Along each inner side of a mower's frame runs a member that carries two pivots of the deck lift. Its pivots take 12 mm pins, 375 mm apart and square to the frame's 4 mm side wall, against which the member is welded. Measured from the front pivot, a 40 mm square cross tube joins it 101 mm ahead and 3 mm lower, and a motor plate blocks the space from 391 mm behind. A lift crank turns on each pin close to the member's inner face, its middle about 6 mm away. The actuator can load the front pivot with up to 1,700 N, mostly lengthwise. At 800 mowers a year, 1,600 are needed.

A pin loaded beside its support needs two bearing points well apart. A 50 mm square tube gives them in one piece: its 3 mm walls hold the pin 47 mm apart. With the crank about 7 mm from the middle of the inner wall, that wall takes 1,700 x 54/47 = 1,950 N, or 54 MPa on 12 x 3 mm.

Flat bar would need separate bosses to do the same. S235 tube only has to be sawn to 516 mm and drilled. Both walls are drilled in line, 12.2 mm, so the pin slides in by hand and stays square.

The front end passes the cross tube by 4 mm, which leaves a ledge for the weld. The rear end stops at the motor plate. The holes lie 3 mm above the tube's middle.

CAD program (CadQuery, mm):

```python
"""Rail. Along y, its front toward -y, with the holes of both lift pivots. Origin on the tube's axis, 315 behind the front pivot."""

import cadquery as cq

RAIL, RAIL_WALL, RAIL_Z, RAIL_FRONT, RAIL_REAR = 50, 3, 297, -440, 76
PIVOT_Z = 300
PIVOTS_Y = (-315, 60)
PIVOT_D = 12
PIN_PLAY = 0.2


def rounded_bar(size, radius):
    return (
        cq.Workplane("XZ", origin=(0, RAIL_REAR, 0))
        .rect(size, size)
        .extrude(RAIL_REAR - RAIL_FRONT)
        .edges("|Y")
        .fillet(radius)
    )


def box_tube(size, wall):
    return rounded_bar(size, 2 * wall).cut(rounded_bar(size - 2 * wall, wall))


pivot_holes = (
    cq.Workplane("YZ")
    .pushPoints([(y, PIVOT_Z - RAIL_Z) for y in PIVOTS_Y])
    .circle((PIVOT_D + PIN_PLAY) / 2)
    .extrude(RAIL, both=True)
)
rail = box_tube(RAIL, RAIL_WALL).cut(pivot_holes)

result = rail
```
